- Cover's half of a hinge on a steel switch box; the cover swings 95°.
- Datum: the axis of the 4 mm hinge pin.
- Cover's side lip: inner face 2.1 mm to the right of the axis, flat from 5 to 18 mm in front of it.
- Box wall: outer face 4.1 mm to the right of the axis. With the cover shut, the leaf lies between lip and wall.
- The box's half has two knuckles on the same pin, 24.6 mm apart.
- Two hinges, 314 mm apart. A stay stops the open cover 370 mm above the lower one. With 50 N at the cover's edge, 400 mm out, and the stay's 59 mm lever, the upper hinge takes 50 × 400 / 59 × 370 / 314 = 399 N.
- 800 a year.

Only 2 mm separates lip and wall, and the leaf has to lie there without rubbing. Sheet of 1.5 mm leaves 0.5 mm free; 2 mm would leave none.

The leaf is laser cut from S355, curled, welded to the lip and powder coated with the cover. Its plate is 40 mm long and covers 12.5 mm of the lip's flat, stopping short of the cover's bend.

The curl has a 4.2 mm bore for the 4 mm pin. The lip's face lies just one bore radius from the axis, so the plate runs straight into the curl with no joggle. At 24 mm long, the curl has 0.3 mm at each end between the box's knuckles.

The curl is three quarters of a turn and not welded shut, so a pull tries to unroll it: 399 × 2.85 / (24 × 1.5² / 6) = 126 MPa. S355 yields at 355.

The model, in FreeCAD:

```python
"""Cover leaf."""

import FreeCAD as App
import Part
from FreeCAD import Vector

COVER_T = 1.5
KNUCKLE = 24
KNUCKLE_R = 2.1
HINGE_LEN = 40


def block(xs, ys, zs):
    return Part.makeBox(xs[1] - xs[0], ys[1] - ys[0], zs[1] - zs[0],
                        Vector(xs[0], ys[0], zs[0]))


def about(size, middle=0):
    return middle - size / 2, middle + size / 2


t = COVER_T
plate = 17.5
knuckles = [about(KNUCKLE)]

r = KNUCKLE_R + t / 2
r_in, r_out = about(t, r)
leaf = block((r_in, r_out), (5, plate), about(HINGE_LEN))
for z0, z1 in knuckles:
    # straight strip down from the plate, then three quarters of a turn
    profile = Part.Wire([
        Part.LineSegment(Vector(r_in, 5, z0), Vector(r_out, 5, z0)).toShape(),
        Part.LineSegment(Vector(r_out, 5, z0), Vector(r_out, 0, z0)).toShape(),
        Part.Arc(Vector(r_out, 0, z0), Vector(-r_out, 0, z0), Vector(0, r_out, z0)).toShape(),
        Part.LineSegment(Vector(0, r_out, z0), Vector(0, r_in, z0)).toShape(),
        Part.Arc(Vector(0, r_in, z0), Vector(-r_in, 0, z0), Vector(r_in, 0, z0)).toShape(),
        Part.LineSegment(Vector(r_in, 0, z0), Vector(r_in, 5, z0)).toShape(),
    ])
    leaf = leaf.fuse(Part.Face(profile).extrude(Vector(0, 0, z1 - z0)))

result = leaf.removeSplitter()
Part.show(result)
```
